An antenna mast 440 mm tall screws onto a socket in a survey boat's thin deck. Wind and chop bend it with about 1 N m at the deck. Design the reinforcement under the deck; it must also stop the socket turning when crews screw the mast on and off.

X runs forward and Y from the centreline. The deck here is the floor of a shallow channel, formed plastic 2 mm thick. Its underside is flat, 98 mm wide up to X 160, and tapers to 41 mm at X 227, where its corners are rounded. Those widths are to the sharp corners; there it bends up into the channel's walls, with a radius of 6 mm.

The socket stands at X 203: 5/8-24 thread, two flats 13.5 mm apart that face sideways, and 13 mm of length below the deck's top for everything including a 4 mm nut. A satellite antenna's M16 stud passes at X 126. Dry side, but damp. 100 a year.

The 2 mm floor would flex under the mast, while the channel's walls are stiff. The plate therefore fills the floor almost from wall to wall and is bonded to it. It is 88 mm wide, which keeps its straight sides on the flat and off the corner radius, and it narrows forward with the channel to a rounded nose. From X 100 to X 226 it takes in both antennas.

It is 5052 aluminium, 3 mm thick. Deck, plate and nut then use 2 + 3 + 4 = 9 mm of the socket's 13.

At X 203 the hole is 16.5 mm across with flats 13.7 mm apart. Metal holds the socket's flats there, where the soft deck alone would wear. The satellite antenna gets a round 16.5 mm hole. The plate is flat with two holes, so it is simply laser-cut and its edges are tumbled.

The model, in FreeCAD:

```python
"""Mast plate. Bonded under the channel, it leads the mast's bending into the channel's walls and keeps its socket from turning."""

import math

import FreeCAD as App
import Part
from FreeCAD import Vector

FLATS_PLAY, FLATS_R = 0.2, 2  # the socket's double-D hole: play across its flats, and its corners' radius
STERN_PUCK_X = 126
MAST_X = 203
STUD_HOLE = 16.5
MAST_FLATS = 13.5
PLATE = 3
MAST_PLATE = [(100, -44, 8), (160, -44, 60), (226, -20, 16), (226, 20, 16), (160, 44, 60), (100, 44, 8)]


def outline(corners):
    """A face through corners (u, v, radius)."""
    points = [Vector(u, v, 0) for u, v, radius in corners]
    arcs = []
    for i, (u, v, radius) in enumerate(corners):
        corner = points[i]
        before = (points[i - 1] - corner).normalize()
        after = (points[(i + 1) % len(points)] - corner).normalize()
        half = before.getAngle(after) / 2
        reach = radius / math.tan(half)
        middle = (before + after).normalize() * (radius / math.sin(half) - radius)
        arcs.append((corner + before * reach, corner + middle, corner + after * reach))
    edges = []
    for i, arc in enumerate(arcs):
        edges.append(Part.LineSegment(arcs[i - 1][2], arc[0]).toShape())
        edges.append(Part.Arc(*arc).toShape())
    return Part.Face(Part.Wire(edges))


def double_d(flats):
    """The panel hole for a barrel of 16 with two flats, which face along y."""
    width = flats + FLATS_PLAY
    # turned so that the cylinder's seam falls away with the flats
    barrel = Part.makeCylinder(STUD_HOLE / 2, PLATE).rotated(Vector(0, 0, 0), Vector(0, 0, 1), 90)
    hole = barrel.common(Part.makeBox(2 * STUD_HOLE, width, PLATE, Vector(-STUD_HOLE, -width / 2, 0)))
    corners = [e for e in hole.Edges if e.BoundBox.ZLength > PLATE / 2 and abs(e.CenterOfMass.y) > 1]
    return hole.makeFillet(FLATS_R, corners)


backing = outline(MAST_PLATE).extrude(Vector(0, 0, PLATE))
backing = backing.cut(Part.makeCylinder(STUD_HOLE / 2, PLATE, Vector(STERN_PUCK_X, 0, 0)))
backing = backing.cut(double_d(MAST_FLATS).translated(Vector(MAST_X, 0, 0)))

result = backing
Part.show(result)
```
